This hood closes a forklift's battery bay under the driver's seat and swings up 80° for battery changes. Datum: hinge axis, x forward, z up, y left from the centreline (mm).

- Lies on a steel deck that carries the seat: top at z 8, x 35 to 570.
- Fixed steel beside it: |y| 410 up to x 112, then 424 up to x 352. Side covers beyond, at |y| 469. A fixed lid lies behind x 11, with its top at z 12.
- The hood swings up between two rear pillars: |y| 425 to 465, x -16 to 40, leaning forward from z 238 up.
- Seat bolts at x 133 and 545, y -115 and 185, in spacer rings 13 in diameter. Cable bush for a 25 hole at x 147, y -172.
- Bay's front wall at x 677. Hide it down to z -120 at least; keep clear of a latch knob with its top at z -138.
- To the driver's right, beyond y -200: room for a 50 mm bottle and gloves.
- Indoors; 120 a year.

The deck carries the seat, so the hood only has to cover and to hold small things. A 4 mm ABS sheet does that. Thermoforming suits 120 a year and one large, shallow shape.

The top lies flat on the deck. At the front it turns down through a 120 mm radius into an apron that leans about 4°, so it leaves the tool freely. The apron ends at z -136, just above the latch knob. Sides and rear have no walls, which keeps the draw shallow.

Both edges are cut back to |y| 407 and then 421. That leaves 3 mm to the fixed steel as the hood swings. Farther forward the edge runs at 466.

A trimmed ABS edge can be 1 mm out, and that sets two more gaps. The rear edge, at x 18, passes the lid's top corner by 3.4 mm as the hood swings: 19.7 mm from the axis against 16.3. At x 15 it would pass by only 0.7 mm, and could strike the lid. The edge at 466 runs 3 mm from the side covers. At 468 it would have 1 mm, which the trimming alone can use up.

The seat holes are 13.5 mm, so the bolts clamp on their rings and not on plastic.

On the right a tray rises 55 mm. Its pocket is 39 mm deep with 8° walls. The bottle well is 50 mm deep and narrows from 64 to 54 mm. Its wall and floor have 3.6 times the area of its mouth, so the sheet thins there to about 1.1 mm on average, not the 4 mm drawn. A plug must push the sheet in, or the floor's corner comes out thinner still.

The model, in CadQuery:

```python
"""Hood, drawn in the truck's coordinates: the hinge axis lies at x -1305, z 926."""

import math
import cadquery as cq

SIDES = (-1, 1)
DECK_Z, DECK_T = 926, 8
REAR_GUSSET_Y = 410
HOOD_WAIST, WAIST_X = 421, (-1190, -950)  # here the hood is narrow enough to swing between the rear pillars
SEAT_WAY = (-1158, -172)
COVER_RIM = 469
HOOD_W, HOOD_X, HOOD_HEM = 4, -1287, 790  # the rear edge swings past the fixed lid's corner
HOOD_Z = DECK_Z + DECK_T + HOOD_W
HOOD_CUP = (-806, -340)
SPACER = {6: (6.4, 10, HOOD_W), 8: (8.4, 13, HOOD_W)}  # these take a screw's force past the plastic
SEAT_Y = 35
SEAT_SCREWS = [(x, SEAT_Y + s * 150) for s in SIDES for x in (-1172, -760)]


def block(x0, x1, y0, y1, z0, z1):
    return cq.Workplane("XY").box(x1 - x0, y1 - y0, z1 - z0, centered=False).translate((x0, y0, z0))


def spun(profile):
    """A profile of (radius, z) turned about the cup's axis."""
    return cq.Workplane("XZ", origin=(*HOOD_CUP, 0)).polyline(profile).close().revolve(360, (0, 0), (0, 1))


def mound(x0, x1, y0, y1, corner, z0, z1, draft, r, inset=0):
    """A drafted body from z0 to z1 (up or down), rounded at z1."""
    outline = cq.Sketch().rect(x1 - x0 - 2 * inset, y1 - y0 - 2 * inset).vertices().fillet(corner - inset)
    solid = cq.Workplane("XY").placeSketch(outline).extrude(abs(z1 - z0), taper=draft)
    solid = solid.faces(">Z").edges().fillet(r)
    if z1 < z0:
        solid = solid.rotate((0, 0, 0), (1, 0, 0), 180)
    return solid.translate(((x0 + x1) / 2, (y0 + y1) / 2, z0))


def edges_at(z, x0, x1, y0, y1, whole=False):
    return cq.selectors.BoxSelector((x0, y0, z - 0.5), (x1, y1, z + 0.5), boundingbox=whole)


def hood_form(w):
    top = HOOD_Z - w
    foot = HOOD_HEM - 25
    body = cq.Workplane("XZ").polyline([(-1330, foot), (-603, foot), (-615, HOOD_Z), (-1330, HOOD_Z)]).close()
    if w:
        body = body.offset2D(-w, "intersection")
    body = body.extrude(500, both=True).faces(">Z").edges(">X").fillet(120 - w)

    # tray with a pocket
    tray_z = HOOD_Z + 55 - w
    tray = mound(-1150, -735, -415, -205, 36, HOOD_Z - 8, tray_z, 8, 9 - w, w)
    tray = tray.cut(mound(-1120, -905, -387, -233, 18, HOOD_Z + 56, HOOD_Z + 16 - w, 8, 5 + w, -w))
    tray = tray.edges(edges_at(tray_z, -1125, -900, -392, -228)).fillet(9 - w)

    # bosses on the tray, with a fillet where they meet it
    rim_z = HOOD_Z + 74 - w
    ring = spun([(0, HOOD_Z + 45), (50 - w, HOOD_Z + 45), (48 - w, rim_z), (0, rim_z)])
    ring = ring.faces(">Z").edges().fillet(7 - w)
    clip = mound(-893, -863, -362, -234, 14.9, HOOD_Z + 46, HOOD_Z + 69 - w, 8, 10 - w, w)
    rest = mound(-835, -772, -276, -232, 21, HOOD_Z + 46, rim_z, 8, 11 - w, w)
    tray = tray.union(ring).union(clip).union(rest)
    tray = tray.edges(edges_at(tray_z, -895, -770, -365, -230)).fillet(3 + w)

    # cup
    cup = spun([(0, HOOD_Z + 24 - w), (27 + 0.9 * w, HOOD_Z + 24 - w), (32 + 0.9 * w, rim_z), (0, rim_z)])
    tray = tray.cut(cup.faces("<Z").edges().fillet(5 + w))
    x, y = HOOD_CUP
    reach = 33 + w
    tray = tray.edges(edges_at(rim_z, x - reach, x + reach, y - reach, y + reach, whole=True)).fillet(7 - w)

    swell = cq.Workplane("XY", origin=(-1090, 300, HOOD_Z - 130)).sphere(150 - w)
    swell = swell.intersect(block(-1300, -900, 100, 490, top - 1, 1000))
    body = body.union(tray).union(swell)
    for y in (-45, 85):
        body = body.union(mound(-1165, -1010, y - 26, y + 26, 22, HOOD_Z - 6, HOOD_Z + 16 - w, 20, 9 - w, w / math.cos(math.radians(20))))
    return body


notch_y = REAR_GUSSET_Y - 3
notches = (
    cq.Workplane("XY", origin=(0, 0, 900))
    .moveTo(-1330, notch_y)
    .lineTo(WAIST_X[0] - 6, notch_y)
    .tangentArcPoint((WAIST_X[0], notch_y + 6), relative=False)
    .lineTo(WAIST_X[0], HOOD_WAIST - 6)
    .tangentArcPoint((WAIST_X[0] + 6, HOOD_WAIST), relative=False)
    .lineTo(WAIST_X[1] - 9, HOOD_WAIST)
    .tangentArcPoint((WAIST_X[1], HOOD_WAIST + 9), relative=False)
    .lineTo(WAIST_X[1], 500)
    .lineTo(-1330, 500)
    .close()
    .extrude(100)
)

hood = (
    hood_form(0)
    .cut(hood_form(HOOD_W))
    .intersect(block(HOOD_X, -500, -COVER_RIM + 3, COVER_RIM - 3, HOOD_HEM, 1100))  # a trimmed edge can be 1 out
    .cut(notches)
    .cut(notches.mirror("XZ"))
)
for d, places in ((SPACER[8][1] + 0.5, SEAT_SCREWS), (25, [SEAT_WAY])):
    hood = hood.cut(cq.Workplane("XY", origin=(0, 0, 920)).pushPoints(places).circle(d / 2).extrude(30))

result = hood
```
